Background: in an adjustable pipe wrench, this piece carries the moving jaw's pivot and slides along the frame, pushed from behind by a nut. Datum: the pivot's axis, which crosses the axis of the frame's thread.

Requirements:
- Hold a rivet of 7.5 mm that steps down to 6 mm on one side. The jaw between is 10.4 mm thick; its rear reaches 9 mm back and 8 mm down, and it rocks freely.
- Slide on a thread 10.5 mm across, and over a crank 9.8 mm thick.
- Pass under the frame's cheeks, whose underside is 9 mm up at 5.5 mm from the middle plane. Their feet, which pass between 17 and 72 mm back, come down to 7 mm.
- End in a square face 89.5 mm back, for a nut 16.5 mm across.
- Stop the lever's heel, which stands 11.5 mm up between 72 and 82 mm back, after it swings down 2.5 degrees.
- Carry 24 kN from pivot to nut.
- Stand wet and grit. 20,000 a year, at low cost.

The low cost rules out a forged and bored carrier. I blank 2.5 mm C45 strip, bend it to a U, curl the rear shut into a collar, pierce the ears and harden it to 42 HRC. Paint keeps off the wet.

The inside is 11 mm wide throughout, which clears jaw, crank and thread. The collar's outside is then 16 mm, which leaves the heel the 3.5 mm it needs for 2.5 degrees. Its seam is 0.2 mm.

The ears have a radius of 8.7 mm, about 0.3 mm under the cheeks. Behind them the rims stay 6 mm up or less, under the feet. Their holes are 7.7 and 6.2 mm, so the rivet's step rests on the smaller one's rim. That ear bears 12 kN / (6 × 2.5 mm) = 800 MPa, which is why the strip is hardened.

In front the belly is deeper than the collar: the sides stay straight to nearly 7 mm below the axis, to make room for the jaw's rear.

CAD program (FreeCAD, mm):

```python
"""Sleeve. x runs back along the thread's axis and z up; the pivot is at x = PIVOT_X, not at the origin."""

import FreeCAD as App
import Part
from FreeCAD import Vector
from math import cos, radians, sin, tan

PIVOT_X = 39.5
SHEET, BORE = 2.5, 11
EAR_R, EAR_PLAY = 8.7, 0.2
RIM_FRONT, RIM_REAR = 6, 4.3
ROLL_X, COLLAR_X0, COLLAR_X1 = 114, 118.5, 129
ROLL_ANGLE = 60  # the arc that the sides roll in to, where the collar begins
SEAM = 0.2
BELLY = [(28, -7.8), (104, -3.8), (114, 0), (COLLAR_X1, 0)]  # centre line of the round bottom
BELLY_R = 15
SLEEVE_SIDE = [(49.5, RIM_FRONT, 2), (47, EAR_R, 2), (PIVOT_X - EAR_R, EAR_R, EAR_R - 0.1), (PIVOT_X - EAR_R, -EAR_R, EAR_R - 0.1),
               (43.5, -EAR_R, 2), (48, -16, 0), (COLLAR_X1, -16, 0), (COLLAR_X1, EAR_R, 0), (COLLAR_X0, EAR_R, 0), (COLLAR_X0, RIM_REAR, 1.2)]
SLEEVE_W = BORE + 2 * SHEET
RIVET_D, TAIL_D = 7.5, 6  # the shoulder keeps the ears from pinching the jaw
SIDE = Vector(0, 1, 0)  # normal to the middle plane


def outline(corners, closed=True):
    """An outline in the middle plane with rounded corners."""
    points = [Vector(x, 0, z) for x, z, radius in corners]
    count = len(points)
    bends = []
    for i, corner in enumerate(points):
        radius = corners[i][2]
        if not radius:
            bends.append((corner,))
            continue
        back = (points[i - 1] - corner).normalize()
        ahead = (points[(i + 1) % count] - corner).normalize()
        half = back.getAngle(ahead) / 2
        length = radius / tan(half)
        middle = (back + ahead).normalize() * (radius / sin(half) - radius)
        bends.append((corner + back * length, corner + middle, corner + ahead * length))
    edges = []
    for i, bend in enumerate(bends):
        if len(bend) == 3:
            edges.append(Part.Arc(*bend).toShape())
        if closed or i < count - 1:
            edges.append(Part.LineSegment(bend[-1], bends[(i + 1) % count][0]).toShape())
    return Part.Wire(edges)


def plate(corners, half_width):
    """The outline as a solid, half_width to each side of the middle plane."""
    face = Part.Face(outline(corners))
    face.translate(SIDE * -half_width)
    return face.extrude(SIDE * (2 * half_width))


def trough(radius, height):
    """A solid with upright sides and a round bottom that follows the belly."""
    (x0, z0), (x1, z1) = BELLY[:2]
    belly = [(*BELLY[0], 0), (*BELLY[1], BELLY_R), (*BELLY[2], BELLY_R), (*BELLY[3], 0)]
    centre = outline(belly, closed=False)
    start = Vector(x0, 0, z0)
    down = Vector(z1 - z0, 0, x0 - x1).normalize()
    left, right = start - SIDE * radius, start + SIDE * radius
    profile = Part.Wire([
        Part.Arc(left, start + down * radius, right).toShape(),
        Part.LineSegment(right, left).toShape(),
    ])
    bottom = centre.makePipeShell([profile], True, False)
    sides = plate(belly + [(BELLY[-1][0], height, 0), (BELLY[0][0], height, 0)], radius)
    return bottom.fuse(sides)


def sleeve_form(radius):
    """The sleeve's inside or outside as a solid: the channel, whose sides roll in to the round collar."""
    angle = radians(ROLL_ANGLE)
    apex = radius / sin(angle)
    above = Part.makeBox(COLLAR_X1, SLEEVE_W, 2 * EAR_R, Vector(ROLL_X, -SLEEVE_W / 2, 0))
    upright = Part.makePolygon([
        Vector(ROLL_X, 0, 0),
        Vector(ROLL_X, radius, 0),
        Vector(ROLL_X, radius, apex),
        Vector(ROLL_X, 0, apex),
        Vector(ROLL_X, 0, 0),
    ])
    axis = Vector(COLLAR_X0, 0, 0)
    foot = Vector(COLLAR_X0, radius, 0)
    middle = Vector(COLLAR_X0, radius * cos(angle / 2), radius * sin(angle / 2))
    end = Vector(COLLAR_X0, radius * cos(angle), radius * sin(angle))
    top = Vector(COLLAR_X0, 0, apex)
    rolled = Part.Wire([
        Part.LineSegment(axis, foot).toShape(),
        Part.Arc(foot, middle, end).toShape(),
        Part.LineSegment(end, top).toShape(),
        Part.LineSegment(top, axis).toShape(),
    ])
    roll = Part.makeLoft([upright, rolled], True)
    collar = Part.makeCylinder(radius, COLLAR_X1 - COLLAR_X0, axis, Vector(1, 0, 0))
    channel = trough(radius, 2 * EAR_R).cut(above)
    return channel.fuse(roll).fuse(roll.mirror(Vector(0, 0, 0), SIDE)).fuse(collar)


sleeve = sleeve_form(SLEEVE_W / 2).cut(sleeve_form(BORE / 2)).common(plate(SLEEVE_SIDE, SLEEVE_W))
# the collar's seam
sleeve = sleeve.cut(Part.makeBox(COLLAR_X1, SEAM, EAR_R, Vector(COLLAR_X0, -SEAM / 2, 0)))
for direction, d in ((-SIDE, TAIL_D), (SIDE, RIVET_D)):
    sleeve = sleeve.cut(Part.makeCylinder((d + EAR_PLAY) / 2, SLEEVE_W, Vector(PIVOT_X, 0, 0), direction))

result = sleeve.removeSplitter()
Part.show(result)
```
